Warm air leaves a cabinet heater upward through this part, which also closes the duct and holds the heater down. Heights are from the duct's top edge, positions from the duct's centre.

- Duct: outside about 125 mm square, mouth 121 mm square, with a lip 0.9 mm thick and 2 mm high round the mouth.
- Four duct bosses on a 105 mm square, tops at -5 mm, for 3.5 mm tapping screws driven from above.
- Heater frame: 99 x 89 mm, top at +2.5 mm; it must not lift. Its air passage is 92 x 84 mm and stays clear.
- A wire slot in the middle of the duct's front wall, 5 mm wide at its foot and 5.7 mm at the duct's top edge, needs closing at its top.
- A mounting bracket passes over the rear edge at +22.5 mm; its two studs reach down to +19.8 mm above the rear screws.
- Air: about 70 m³/h, up to 110 °C.
- No opening may pass a 12.5 mm probe.
- 20,000 a year.

Air at 110 °C rules out the common cheap plastics; PA6-GF30 V0 softens but stays stiff enough there. The part is injection moulded in a plain two-plate tool, with slots and screw wells formed from above.

The top is 3 mm thick with 21 rows of slots, 3.6 mm wide at a 5.5 mm pitch. They leave over 60 cm² open and stay far below the probe's 12.5 mm. Bars only 1.9 mm wide would be limp over 56 mm, so six cross ribs, sunk 1.8 mm below the surface, tie them about every 14.5 mm. The outermost slots are shorter to clear the corner wells.

Those wells are 9 mm wide and run down to the duct bosses, so short screws reach them; the rear two also receive the bracket's studs. Four ribs under the top end 0.15 mm above the heater frame, outside the air passage. A groove fits over the duct's lip, and a small tab shuts the wire slot.

The part in CadQuery (millimetres):

```python
"""Grille. The duct's top edge, the brief's zero for heights, lies here at Z_GRILLE = 93; the front is toward -Y."""

from math import radians, sqrt, tan
import cadquery as cq

WALL, DRAFT, BLEND, PLAY = 2, 0.6, 0.5, 0.15
LEAN = tan(radians(DRAFT))
BODY = 126
CORNER_R = 1.5
LIP_T = 0.9
LIP_H = 2
HALF, ROOM = BODY / 2, BODY - 2 * WALL
Z_DUCT = 44.5
Z_GRILLE = 93
Z_TOP = 114
DUCT_MOUTH = ROOM - 2 * LEAN * (Z_GRILLE - Z_DUCT)
WELL_D = 9
WELL_WALL = 1.7
SCREW_HOLE = 3.9
Z_WELL = 88
SLOTS, SLOT_PITCH, SLOT_W, SLOT_END, SLOT_SHORT, SPINE, CENTRE_PAD = 21, 5.5, 3.6, 57, 46, 2, 20
GRILLE_T, CROSS_PITCH, CROSS_SUNK, RIB = 3, 14.5, 1.8, 1.5
FAN_HOLES = 105
CHIPS = 3
CHIP_L = 28
Z_PACK = 81
CARRIER_H = 14.5
PACK_L = CHIPS * CHIP_L
WIRE_SLOT = 5


def level(z):
    return cq.Workplane("XY", origin=(0, 0, z))


def rounded_square(side, r):
    return cq.Sketch().rect(side, side).vertices().fillet(r)


CORNERS = [(x * FAN_HOLES / 2, y * FAN_HOLES / 2) for y in (-1, 1) for x in (-1, 1)]

z_under = Z_TOP - GRILLE_T
grille = (
    level(Z_GRILLE)
    .placeSketch(rounded_square(BODY, CORNER_R))
    .extrude(Z_TOP - Z_GRILLE, taper=DRAFT)
    .faces(">Z").edges().fillet(BLEND)
)
inside = (
    level(Z_GRILLE)
    .placeSketch(rounded_square(DUCT_MOUTH, 1))
    .extrude(z_under - Z_GRILLE, taper=DRAFT)
    .faces(">Z").edges().fillet(BLEND)
)
lip_seat = (
    level(Z_GRILLE)
    .placeSketch(rounded_square(DUCT_MOUTH + 2 * (LIP_T + PLAY), LIP_T + PLAY))
    .extrude(LIP_H + PLAY)
)
grille = grille.cut(inside).cut(lip_seat)

slots = level(Z_TOP)
for k in range(-(SLOTS // 2), SLOTS // 2 + 1):
    near = sqrt(((CENTRE_PAD + SLOT_W) / 2) ** 2 - (k * SLOT_PITCH) ** 2) - SLOT_W / 2 if abs(k) <= 2 else SPINE / 2
    far = SLOT_SHORT if abs(k) * SLOT_PITCH > SLOT_SHORT else SLOT_END
    for side in (1, -1):
        slots = slots.moveTo(k * SLOT_PITCH, side * (near + far) / 2).slot2D(far - near, SLOT_W, 90)
grille = grille.cut(slots.extrude(-GRILLE_T, taper=2))

crosses = (
    level(z_under - 1)
    .pushPoints([(0, k * CROSS_PITCH) for k in (-3, -2, -1, 1, 2, 3)])
    .rect(ROOM, RIB)
    .extrude(Z_TOP - CROSS_SUNK - (z_under - 1))
)
grille = grille.union(crosses)

# A tab shuts the top of the wire slot
tab_end = DUCT_MOUTH / 2 + LIP_T + PLAY
tab = (
    level(Z_GRILLE)
    .center(0, -(HALF + tab_end) / 2)
    .rect(WIRE_SLOT + 2 * PLAY, HALF - tab_end)
    .extrude(-3, taper=DRAFT)
)
grille = grille.union(tab)

# Ribs keep the heater in its seat
ribs = (
    level(z_under)
    .rarray(9 * SLOT_PITCH, (ROOM + PACK_L) / 2, 2, 2)
    .rect(RIB, (ROOM - PACK_L) / 2)
    .extrude(Z_PACK + CARRIER_H + PLAY - z_under, taper=DRAFT)
)
grille = grille.union(ribs)

wells = (
    level(z_under)
    .pushPoints(CORNERS)
    .circle(WELL_D / 2 + WELL_WALL)
    .extrude(Z_WELL - z_under, taper=1)
)
bores = (
    level(Z_TOP)
    .pushPoints(CORNERS)
    .circle(WELL_D / 2)
    .extrude(Z_WELL + WALL - Z_TOP, taper=1)
    .faces("<Z").edges().fillet(BLEND)
)
screw_holes = level(Z_WELL).pushPoints(CORNERS).circle(SCREW_HOLE / 2).extrude(WALL)
grille = grille.union(wells).cut(bores).cut(screw_holes)

result = grille
```
